Two of these carry the push handle of a reel trolley, and one of them also carries a monitor. The same part should fit left and right. Heights are from its foot.
- Behind it: two cage rails, with M5 nuts at 10 and 290 mm.
- On top: a handle elbow with a round socket, 20.4 mm bore and 30 deep, whose end stop is at 707 mm. An M4 cross screw passes front to back at 687.
- In front: a flat 8 mm monitor arm with M5 threads at 460 and 510 mm.
- Handle load: 150 N forward on each, at 725 mm.
- Monitor load: a hand pushes the screen sideways with 50 N, 140 mm in front. The arm mustn't roll round the part.
- Outdoors; 60 a year.

The handle sets the section. 150 N acts 435 mm above the upper rail bolt, which makes 65 N m just where the part is drilled. A solid 20 mm bar with a 5.5 mm hole sees about 150 MPa there; 6061-T6 yields at about 275. A 20 x 2 mm tube would reach some 220 MPa, and its wall would dent under the bolts.

The bar is sawn to 707 mm and fits the elbow's socket as it comes, without turning. All five holes run front to back, four of 5.5 mm and one of 4.5, so one jig drills them.

A flat arm on a round bar touches along a line and would roll under 7 N m. So a seat 2.5 mm deep and 112 mm long is milled there, which gives a flat 13 mm wide. A tube's wall would be cut through. The seat is milled on every bar, so that left and right stay one part.

CAD program (build123d, mm):

```python
"""Upright."""

from functools import cache
from typing import NamedTuple
from build123d import *

Y = Vector(0, 1, 0)
Z = Vector(0, 0, 1)
ON_FLOOR = (Align.CENTER, Align.CENTER, Align.MIN)
PITCH = {2: 0.4, 3: 0.5, 4: 0.7, 5: 0.8, 6: 1, 8: 1.25, 10: 1.5}  # ISO coarse threads
CLEAR = {2: 2.2, 3: 3.4, 4: 4.5, 5: 5.5, 6: 6.6, 8: 9, 10: 11}  # ISO 273 medium, but M2 fine
BAR = 20
POST_L = 280
CASTOR_H = 155
BASE_T = 10
FLOOR = CASTOR_H + BASE_T  # the part's foot above the ground, from which the heights named Z count too
TOP_Z = FLOOR + POST_L + BAR / 2
UPRIGHT_D = 20
HANDLE_Z = 890
ELBOW_DROP = 48
ELBOW_STOP = 18
ELBOW_SCREW = 10
ARM_BOLT_ZS = (625, 675)
ARM_SEAT_DEEP, ARM_SEAT_ZS = 2.5, (601, 713)  # a flat on the upright, on which the arm can't roll


class Drilled(NamedTuple):
    at: tuple
    along: Vector
    d: float
    depth: float  # at full diameter
    thread: float = 0  # depth of the thread, where it is tapped
    sink: float = 0  # countersink's diameter, 90 degrees
    flat: bool = False  # flat bottom
    reamed: bool = False
    pitch: float = 0  # if not coarse
    tap_drill: float = 0  # if not the diameter less the pitch

    @property
    def core(self):
        """The drill's diameter."""
        return self.tap_drill or (round(self.d - (self.pitch or PITCH[self.d]), 1) if self.thread else self.d)


def drill(holes):
    for hole in holes:
        r = hole.core / 2
        with Locations(Plane(hole.at, z_dir=hole.along)):
            Cylinder(r, hole.depth, align=ON_FLOOR, mode=Mode.SUBTRACT)
            if hole.thread:
                Cylinder(hole.d / 2, hole.thread, align=ON_FLOOR, mode=Mode.SUBTRACT)
            if hole.sink:
                Cone(hole.sink / 2, r / 2, hole.sink / 2 - r / 2, align=ON_FLOOR, mode=Mode.SUBTRACT)
            if not (hole.flat or hole.reamed):
                with Locations((0, 0, hole.depth)):
                    Cone(r, 0, 0.6 * r, align=ON_FLOOR, mode=Mode.SUBTRACT)


UPRIGHT_L = HANDLE_Z - ELBOW_STOP - FLOOR
UPRIGHT_BOLT_ZS = (FLOOR + BAR / 2, TOP_Z)
UPRIGHT_HOLES = [Drilled((0, UPRIGHT_D / 2, z - FLOOR), -Y, CLEAR[5], UPRIGHT_D + 1) for z in (*UPRIGHT_BOLT_ZS, *ARM_BOLT_ZS)]
UPRIGHT_HOLES += [Drilled((0, UPRIGHT_D / 2, HANDLE_Z - ELBOW_DROP + ELBOW_SCREW - FLOOR), -Y, CLEAR[4], UPRIGHT_D + 1)]


def arm_seat():
    low, high = ARM_SEAT_ZS
    with BuildSketch(Plane((0, -UPRIGHT_D / 2, (low + high) / 2 - FLOOR), x_dir=Z, z_dir=-Y)) as seat:
        SlotOverall(high - low, 16)
    return seat.sketch


@cache
def make_upright():
    with BuildPart() as upright:
        Cylinder(UPRIGHT_D / 2, UPRIGHT_L, align=ON_FLOOR)
        extrude(arm_seat(), ARM_SEAT_DEEP, dir=Y, mode=Mode.SUBTRACT)
        drill(UPRIGHT_HOLES)
    return upright.part


result = make_upright()
```
